A mixer's clamping plate slides on two 22 mm posts, and at each end this part joins the 5 mm aluminium plate to a plastic guide sleeve and a lock screw. Taking the plate's top as zero, the plate has a 32.3 mm hole; the sleeve, 26.08 mm outside, runs from 41 mm above to 25 mm below, with a 31 mm rim on top and a 26.7 mm barb in its lowest 3.1 mm; the M6 lock screw comes in radially from the outer side at 11 mm above. The screw reacts with up to 1.7 kN, from 5 mm below the plate's underside the part may reach no farther than 17 mm from the post's axis, as the tray moves beside it, and 2,400 are needed a year.

The boss has to be one solid piece with the plate, so it is turned from 6061-T6, which can be welded to it. A 44 mm body, 41 mm high, rests its shoulder on the plate. A 32 mm neck goes through the hole and stands 20 mm out below, which gives room for a weld fillet and stays within the 17 mm limit.

The 26 mm bore grips the sleeve by 0.08 mm over most of its 66 mm. At the neck's tip a recess, 27 mm wide and 3.5 mm deep, lets the barb snap out, so the sleeve cannot creep upward.

The wall at the lock screw is 9 mm. The thread then shears at about 1,700 / (π x 5 x 9 / 2) = 24 MPa. Welding distorts the bore, so it is left small at first; both bosses are bored in one set-up and tapped after welding.

CAD program (CadQuery, mm):

```python
"""Boss."""

import cadquery as cq

BOSS_D, BOSS_H, NECK_D, NECK_L, BOSS_CHAMFER = 44, 41, 32, 25, 0.8
SLEEVE_D = 26
RECESS_D, RECESS_L = 27, 3.5
KNOB_Z = 11  # above the plate

# the shoulder on the plate is z = 0
neck = cq.Workplane("XY").circle(NECK_D / 2).extrude(-NECK_L)
recess = cq.Workplane("XY", origin=(0, 0, -NECK_L)).circle(RECESS_D / 2).extrude(RECESS_L)
knob_hole = cq.Workplane("YZ", origin=(0, 0, KNOB_Z)).circle(3).extrude(BOSS_D)

boss = (
    cq.Workplane("XY")
    .circle(BOSS_D / 2)
    .extrude(BOSS_H)
    .union(neck)
    .faces("<Z")
    .edges()
    .chamfer(BOSS_CHAMFER)
    .faces(">Z")
    .workplane()
    .hole(SLEEVE_D)
    .faces(">Z")
    .edges()
    .chamfer(BOSS_CHAMFER)
    .cut(recess)
    .cut(knob_hole)
)

result = boss
```
